Upper housing of a round robot vacuum cleaner; 50,000 a year. Datum: body centre at the belly; x aft, y left, heights up, in mm.
- Bumper: flush at radius 175; covers the front to x = 10 and moves 3.5 aft; a hit on one side swings it by 1.1 degrees, which takes that end 5.1 aft.
- Chassis: joint at height 38; eight 2.9 thread-forming screws from below at (-108, ±82), (39, ±142), (78, ±136), (128, -60.2), (128, 54.5).
- Polycarbonate lid: radius 157, underside at 65; magnet cups 6.6 wide at (-80, ±122), (76.5, ±75); lifted by a fingertip.
- Dust bin: lifts out through x 6 to 68, y ±101.
- Laser, 175 g: turret 70 wide at (110, 0); four 2.2 screws round it at radius 42, bearings 40, 120, 240, 320 degrees.
- Tank: top at 55.4, slides in behind x = 87.
- Air nozzle, 6 round at y = -105, and mop contacts, 14 x 5 at y = 85: held between chassis and shell in the wall at x = 87, at height 38.
- Fan duct: its flange stands behind the bin, y -49.7 to 24.7, up to 52.
- Keypad: 18 x 51.6 at (-112, 0).
- Rocker: at (-24, 22), 4.9 proud, under the lid.
- Exhaust: 500 mm² through the left side.

Nearly every neighbour hangs on this part or passes through it, so it is one ABS moulding with a 2.6 top and 3 side walls. Shallow ribs stiffen the top over the front and over the tank.

- Bosses run down from the top to the joint at 38 and take the screws from below, so none shows from above.
- A collar round the bin's opening reaches down to the same joint, save for a notch over the fan duct's flange.
- The side wall begins at x = 17 at the rim. That leaves 7 to the bumper's end, 3.5 when it is pushed straight back, and 1.9 when a hit on one side swings it. Its front edges lean 3 degrees, because the mould's parting climbs them.
- ABS and polycarbonate shrink differently. Each magnet socket is therefore a slot, 7 wide and 8 long, pointing to the middle; together the four still centre the lid.
- A scoop 6 deep lets a fingertip under the lid.
- The rocker sits in a well 5.5 deep and stays 0.6 below the lid.
- Four slots of 48 x 3.2 give about 600 mm² of exhaust. They all face one way, so a single slide forms them.

The model, in build123d:

```python
"""Top shell. Here z runs down from the belly: height 65 is z = -65."""

import math
from functools import cache
from build123d import *

WALL = 2.6
SIDE_WALL = 3
RIB = 1.4
DRAFT = 0.6
SHUT_OFF = 3  # lean of an edge that the mould's parting climbs
COVE = 1  # inside corners between walls
RIB_COVE = 0.6  # at the roots of ribs and bosses
GAP = 0.3
LARGE = 2.9, 5.5, 2.4, 2.3, 3.3, 6
SMALL = 2.2, 4.2, 1.8, 1.75, 2.5, 4.6
RADIUS = 175
RIM_Z = -9
SHOULDER_Z = -44  # the side wall turns into the round top edge
SHOULDER_R = 174.4
EDGE_ROUND = 24
TOP_Z = -65
CEILING_Z = TOP_Z + WALL
TOP_R = 160.3
COVER_R = 172.5
COVER_FOOT_Z = -10
JOINT_Z = -38  # the walls of chassis and top shell meet here
SIDE_X = 17  # the fixed side wall begins
BAY_X = 87
HORN_Y = 124
HORN_X = 98.5
HORN_SLANT = 41
HORN_TIP = 111.1, 134.5  # at the shoulder
LOBE_Y = -57, 48.5
LOBE_R = 151
LOBE_CORNERS = 28, 17
LOBE_STEP = 0.8
RAIL_SCREWS = (128, -60.2), (128, 54.5)
TAIL_R = 162.5
RING_R = 151
RING_Z = -56
BAY_RIBS_Y = 71.5, 96.5
BAY_RIB_X = 106
NOZZLE_Y = -105
CONTACTS_Y = 85
BIN_WELL = 6, 68, 101
BIN_KEY = 13, 11  # the front corners of well and bin are cut off, so that it goes in one way only
OUTLET = -45, 20, -47, -18  # y from, y to, z from, z to
DUCT_FLANGE = OUTLET[0] - 4.7, OUTLET[1] + 4.7, -52  # y from, y to, top
VENT_ANGLE = 65
VENT_Z = -18, -23, -28, -33
VENT_SLOT = 48, 3.2
MAGNETS = (-80, -122), (-80, 122), (76.5, -75), (76.5, 75)
SCOOP = 67.4, 24, 149, 6  # a fingertip gets under the lid here: bearing, width, radius at which it ends, depth
MAGNET = 4, 2
MAGNET_Z = TOP_Z + MAGNET[1]
MAGNET_PLAY = 0.5  # lid and shell shrink unlike, so each socket is a slot toward the middle
TURRET = 110, 0
TURRET_R = 35
LASER_SCREW_R = 42
LASER_SCREW_ANGLES = 40, 120, 240, 320
LASER_Z = -55.4
BOARD_R = 150
KEYS = (-112, -12), (-112, 12)
SHELL_SCREWS = (-108, -82), (-108, 82), (39, -142), (39, 142), (78, -136), (78, 136)
SLIDE_R = 162.5  # openings in the side wall are cut from here outward
POWER_AT = -24, 22, TOP_Z + 5.5  # the rocker's seat, in a well under the lid
POWER_CUT_OUT = 19.4, 13


def polar(length, angle, start=(0, 0)):
    return start[0] + length * math.cos(math.radians(angle)), start[1] + length * math.sin(math.radians(angle))


def bearing(a, b):
    return math.degrees(math.atan2(b[1] - a[1], b[0] - a[0]))


def flipped(points, side):
    return [(x, side * y) for x, y in points]


LASER_SCREWS = [polar(LASER_SCREW_R, a) for a in LASER_SCREW_ANGLES]


def rect(x0, x1, y0, y1, radius=0):
    with BuildSketch() as sketch:
        with Locations(((x0 + x1) / 2, (y0 + y1) / 2)):
            Rectangle(abs(x1 - x0), abs(y1 - y0))
        if radius:
            fillet(sketch.vertices(), radius)
    return sketch.sketch


def centred(width, height, radius=0, at=(0, 0)):
    return rect(at[0] - width / 2, at[0] + width / 2, at[1] - height / 2, at[1] + height / 2, radius)


def discs(d, *points):
    with BuildSketch() as sketch:
        with Locations(*(points or [(0, 0)])):
            Circle(d / 2)
    return sketch.sketch


def each(sketches):
    return Sketch([face for sketch in sketches for face in sketch.faces()])


def outline(points, radius=0):
    area = sum(a[0] * b[1] - b[0] * a[1] for a, b in zip(points, [*points[1:], points[0]]))
    with BuildSketch() as sketch:
        Polygon(*(points if area > 0 else points[::-1]), align=None)
        if radius:
            fillet(sketch.vertices(), radius)
    return sketch.sketch


def wrap(points, radii):
    """A band drawn round circles, which are listed anticlockwise."""
    ends = list(zip(points, radii))
    normals = [bearing(a, b) - math.degrees(math.acos((ra - rb) / math.dist(a, b))) for (a, ra), (b, rb) in zip(ends, ends[1:] + ends[:1])]
    with BuildSketch() as sketch:
        with BuildLine():
            for k, (at, r) in enumerate(ends):
                come, go, (ahead, r_ahead) = normals[k - 1], normals[k], ends[(k + 1) % len(ends)]
                ThreePointArc(polar(r, come, at), polar(r, come + (go - come) % 360 / 2, at), polar(r, go, at))
                Line(polar(r, go, at), polar(r_ahead, go, ahead))
        make_face()
    return sketch.sketch


def slot(d, at, angle, play):
    """A hole that gives that much play each way along a bearing."""
    return wrap([polar(way * play, angle, at) for way in (-1, 1)], [d / 2] * 2)


def arc_outline(*steps):
    """A closed outline through points; a step of three numbers is reached by an arc of that radius."""
    with BuildSketch() as sketch:
        with BuildLine():
            for a, b in zip(steps, [*steps[1:], steps[0]]):
                RadiusArc(a[:2], b[:2], b[2]) if len(b) == 3 else Line(a[:2], b)
        make_face()
    return sketch.sketch


def drafted(sketch, z0, z1, draft=DRAFT, at=None):
    """The sketch drawn from z0 to z1, narrowing on its way; it has its own size at z0, or at the height given."""
    neutral = Plane((0, 0, z0 if at is None else at), z_dir=(0, 0, z1 - z0))
    prisms = [Solid.extrude(face.moved(Pos(0, 0, z0)), (0, 0, z1 - z0)) for face in sketch.faces()]
    return [prism.draft([f for f in prism.faces() if abs(f.normal_at().Z) < 0.5], neutral, draft) if draft else prism for prism in prisms]


def pad(sketch, z0, z1, draft=DRAFT, at=None, on=Location(), mode=Mode.ADD):
    add([on * solid for solid in drafted(sketch, z0, z1, draft, at)], mode=mode)


def pocket(sketch, z0, z1, draft=DRAFT, at=None, on=Location()):
    pad(sketch, z0, z1, draft, at, on, Mode.SUBTRACT)


def rooted(sketch, z0, z1, draft=DRAFT, at=None, radius=RIB_COVE, floor=None):
    """Like drafted, with the foot flared into the floor at z0, as far as that floor reaches."""
    [ground] = drafted(centred(600, 600), z0, z0 + math.copysign(1, z0 - z1), 0)
    walls = []
    for wall in drafted(sketch, z0, z1, draft, at):
        stood = wall.fuse(ground)
        flared = stood.fillet(radius, corners(stood).filter_by(level(z0))).cut(ground)
        walls += flared.intersect(Compound(drafted(floor, z0, z1, 0))).solids() + [wall] if floor else flared.solids()
    return walls


def cored(sketch, z0, z1, draft=DRAFT, at=None, radius=COVE):
    """Like drafted, with the rim at z1 rounded: it leaves a pocket with a coved floor."""
    return [core.fillet(radius, core.edges().filter_by(level(z1))) for core in drafted(sketch, z0, z1, draft, at)]


def holes(d, points, z0, z1, on=Location()):
    pocket(discs(d, *points), z0, z1, 0, on=on)


def pilots(screw, points, z0, z1):
    """Drafted holes from z0, in which the screws form their threads."""
    pocket(discs(screw[3], *points), z0, z1, at=(z0 + z1) / 2)


def bosses(screw, points, z0, z1, depth, shape=rooted):
    """Screw bosses that end at z1, with their pilot holes."""
    add(shape(discs(screw[5], *points), z0, z1, at=z1))
    pilots(screw, points, z1, z1 + math.copysign(depth, z0 - z1))


def corners(part, hollow=True):
    """The edges at which two faces meet in an inside corner, or in an outside one."""
    met, found = {}, ShapeList()
    for face in part.faces():
        for edge in face.edges():
            other = met.setdefault(edge, face)
            if other is not face:
                a, b = face.normal_at(edge @ 0.5), other.normal_at(edge @ 0.5)
                if a.dot(b) < 0.9 and (a.cross(b).dot(edge % 0.5) < 0) == hollow:
                    found.append(edge)
    return found


def level(*heights):
    """Picks the edges that lie at one of these heights."""
    return lambda edge: any(all(abs((edge @ along).Z - z) < 0.001 for along in (0, 0.5, 1)) for z in heights)


def turned(*steps, mode=Mode.ADD):
    revolve(Plane.XZ * arc_outline(*steps), Axis.Z, mode=mode)


ALONG_X = Plane.YZ.location  # sketches in y and z


def facing(angle):
    """Sketches that face outward at that bearing."""
    return Rot(0, 0, angle) * ALONG_X


@cache
def lobe(grow=0):
    with BuildSketch() as sketch:
        Circle(LOBE_R + grow)
        add(rect(40, RADIUS, LOBE_Y[0] - grow, LOBE_Y[1] + grow), mode=Mode.INTERSECT)
        for y, radius in zip(LOBE_Y, LOBE_CORNERS):
            fillet(sketch.vertices().sort_by_distance((LOBE_R - 10, y))[0], radius + grow)
    return sketch.sketch


def behind_horns(grow=0):
    bend = HORN_X - grow * math.tan(math.radians(HORN_SLANT / 2)), HORN_Y + grow
    side = (BAY_X - grow, HORN_Y + grow), bend, polar(130, HORN_SLANT, bend)
    with BuildSketch() as sketch:
        add(outline([*side, *flipped(side, -1)[::-1]]))
        fillet([v for v in sketch.vertices() if abs(v.X - bend[0]) < 1], 8 - grow)
    return sketch.sketch


def tank_bay(lobe_grow, room=None, root=5):
    """The tank's room behind the front wall and round the lobe."""
    with BuildSketch() as sketch:
        add(room or rect(BAY_X, 190, -HORN_Y - 1, HORN_Y + 1))
        add(lobe(lobe_grow), mode=Mode.SUBTRACT)
        fillet([v for v in sketch.vertices() if v.X < BAY_X + 4 and abs(v.Y) < 100], root)
    return sketch.sketch


def on_both_sides(sketch):
    return sketch + sketch.mirror(Plane.XZ)


def bay_wall_seats():
    """Half seats in the bay's front wall for the air nozzle and the mop contacts."""
    return [ALONG_X * seat for seat in drafted(discs(6, (NOZZLE_Y, JOINT_Z)) + centred(14, 5, 0, (CONTACTS_Y, JOINT_Z)), BAY_X - 4, BAY_X + 2, 0)]


def keyed(front, rear, half, corner, radius, grow):
    """An oblong with its front corners cut off, grown all round."""
    front, rear, half, corner = front - grow, rear + grow, half + grow, corner + grow * (2 - math.sqrt(2))
    side = (rear, half), (front + corner, half), (front, half - corner)
    return outline([*side, *flipped(side, -1)[::-1]], radius + grow)


def bin_well(grow=0):
    return keyed(*BIN_WELL, BIN_KEY[0], 3, grow)


def duct_notch():
    return rect(BIN_WELL[1] - 1, BIN_WELL[1] + 4, DUCT_FLANGE[0] - GAP, DUCT_FLANGE[1] + GAP)


def side_section(sink, z):
    """Top edge and side wall, sunk by that much, from the height z to the rim."""
    radius = EDGE_ROUND - sink
    foot = SHOULDER_R - EDGE_ROUND + math.sqrt(radius**2 - (z - SHOULDER_Z) ** 2)
    return (foot, z), (SHOULDER_R - sink, SHOULDER_Z, -radius), (RADIUS - sink, RIM_Z)


def vent_slots():
    return each(centred(*VENT_SLOT, 1.4, (0, z)) for z in VENT_Z)


def switch_well(wall=0):
    return centred(27 + 2 * wall, 21 + 2 * wall, 2 + wall, POWER_AT[:2])


def scoop(wall=0):
    angle, width, end, _ = SCOOP
    return Rot(0, 0, angle) * rect(end - wall, RADIUS + 15, -width / 2 - wall, width / 2 + wall, 8 + wall)


def keypad_outline(grow=0):
    return wrap([(x, 1.4 * y) for x, y in KEYS], [9 + grow] * 2)


def keypad_pegs():
    return [(KEYS[0][0], y) for y in (-31, 31)]


def ring_rib():
    """Over the tank; its outer edge is bevelled to lead that in."""
    with BuildPart() as rib:
        inner, outer = RING_R, RING_R + 2
        foot = (inner, CEILING_Z + RIB_COVE), (inner - RIB_COVE, CEILING_Z, RIB_COVE), (outer + RIB_COVE, CEILING_Z), (outer, CEILING_Z + RIB_COVE, RIB_COVE)
        turned(*foot, (outer - 0.07, RING_Z - 0.8), (inner + 0.9, RING_Z), (inner + 0.07, RING_Z))
        pad(rect(BAY_X, 200, -HORN_Y, HORN_Y), CEILING_Z, RING_Z, mode=Mode.INTERSECT)
    return rib.part


def bumper_room():
    """The side wall's front edges lean aft"""
    edge = SIDE_X + (RIM_Z - TOP_Z) * math.tan(math.radians(SHUT_OFF))
    return drafted(rect(-250, edge, -250, 250) - discs(2 * TOP_R), TOP_Z, RIM_Z, SHUT_OFF)


def horn_facets():
    """They taper away from the rim to the shoulder, so that the horns' edges lean"""
    x, y = HORN_TIP
    return drafted(on_both_sides(rect(x, x + 3, y - 2, y + 2)), RIM_Z, SHOULDER_Z, SHUT_OFF, at=SHOULDER_Z)


def collar_notch():
    return drafted(duct_notch(), JOINT_Z, DUCT_FLANGE[2] - 0.4, SHUT_OFF, at=DUCT_FLANGE[2])


collar = LOBE_STEP + 0.2
with BuildPart() as room:
    turned((0, CEILING_Z), *side_section(SIDE_WALL, CEILING_Z), (0, RIM_Z))
    add(rooted(tank_bay(collar - 1.7, behind_horns(1.7), 6.7), CEILING_Z, RIM_Z, at=COVER_FOOT_Z, radius=COVE), mode=Mode.SUBTRACT)
    pocket(on_both_sides(rect(HORN_TIP[0] - 5, RADIUS, HORN_Y + 5, RADIUS)), CEILING_Z, RIM_Z, at=RIM_Z)  # fills the horns' tips
    add(rooted(switch_well(2.2), CEILING_Z, POWER_AT[2] + 2.2, radius=COVE), mode=Mode.SUBTRACT)
    add(rooted(scoop(2.2), CEILING_Z, TOP_Z + SCOOP[3] + 2.2, radius=COVE), mode=Mode.SUBTRACT)
with BuildPart() as tank_room:
    pad(tank_bay(collar, behind_horns()), RIM_Z, TOP_Z - 1, at=COVER_FOOT_Z)
    holes(2 * TAIL_R, [(0, 0)], RIM_Z, TOP_Z - 1)
    add(cored(tank_bay(collar, behind_horns()), RIM_Z, CEILING_Z, at=COVER_FOOT_Z))
with BuildPart() as shell:
    turned((0, TOP_Z), *side_section(0, TOP_Z), (0, RIM_Z))
    add([room.part, tank_room.part], mode=Mode.SUBTRACT)
    add(bumper_room() + horn_facets(), mode=Mode.SUBTRACT)
    pocket(rect(BAY_X - 6, 170, -HORN_Y, HORN_Y) + rect(BAY_X - 6, BAY_X - 0.3, -HORN_Y - 5, HORN_Y + 5), RIM_Z, JOINT_Z, at=COVER_FOOT_Z)
    pocket(discs(2 * (COVER_R + 0.2)), RIM_Z, COVER_FOOT_Z, 0)
    # ribs over the tank bay
    add(ring_rib())
    ribs = Sketch() + [rect(BAY_X, 150, y - 0.6, y + 0.6) for y in BAY_RIBS_Y] + rect(BAY_RIB_X - 0.6, BAY_RIB_X + 0.6, BAY_RIBS_Y[0], HORN_Y)
    pad(on_both_sides(ribs & discs(2 * RING_R - 3)), CEILING_Z, CEILING_Z + 3, 0)
    # bin collar, ribs over the front, and cups for the lid's magnets
    add(rooted(bin_well(2.2), CEILING_Z, JOINT_Z, at=JOINT_Z, radius=COVE))
    crosswise = [rect(x, x + RIB, y0, y1) for x, y0, y1 in ((-135, -RADIUS, RADIUS), (-94, -RADIUS, RADIUS), (-52, -48, 100))]
    lengthwise = [rect(x, BIN_WELL[0] - 1, y - RIB / 2, y + RIB / 2) for x, y in ((-RADIUS, -46), (-52, 0), (-RADIUS, 46))]
    pad((Sketch() + crosswise + lengthwise) & discs(2 * BOARD_R - 4), CEILING_Z, CEILING_Z + 2.8, 0)
    pad(discs(MAGNET[0] + 6, *MAGNETS), CEILING_Z, MAGNET_Z + MAGNET[1] + 1.4)
    pocket(bin_well(0.25), TOP_Z, JOINT_Z, at=JOINT_Z)
    add(collar_notch(), mode=Mode.SUBTRACT)
    pocket(scoop(), TOP_Z, TOP_Z + SCOOP[3])
    pocket(each(slot(MAGNET[0] + 3, at, bearing((0, 0), at), MAGNET_PLAY) for at in MAGNETS), TOP_Z, MAGNET_Z, 0)
    holes(MAGNET[0] + 0.1, MAGNETS, TOP_Z, MAGNET_Z + MAGNET[1])
    # turret and keypad openings, screw bosses
    holes(2 * TURRET_R + 5, [TURRET], TOP_Z, CEILING_Z)
    bosses(SMALL, [(TURRET[0] + x, y) for x, y in LASER_SCREWS], CEILING_Z, LASER_Z - 0.2, 8.2, drafted)
    pocket(keypad_outline(GAP), TOP_Z, CEILING_Z, 0)
    pad(discs(3, *keypad_pegs()), CEILING_Z, CEILING_Z + 3, 0)
    pad(each(centred(3, 6, 0, (x, y - math.copysign(4, y))) for x, y in RAIL_SCREWS), CEILING_Z, JOINT_Z - 1, at=JOINT_Z)
    bosses(LARGE, SHELL_SCREWS + RAIL_SCREWS, CEILING_Z, JOINT_Z, 11.5)
    # exhaust grille in the left side, and the well of the power switch
    pocket(vent_slots(), RADIUS + 1, SLIDE_R, 0, on=facing(VENT_ANGLE))
    pocket(switch_well(), TOP_Z, POWER_AT[2])
    pocket(centred(*POWER_CUT_OUT, 0, POWER_AT[:2]), POWER_AT[2], POWER_AT[2] + 2.2, 0)
    add(bay_wall_seats(), mode=Mode.SUBTRACT)

result = shell.part
```
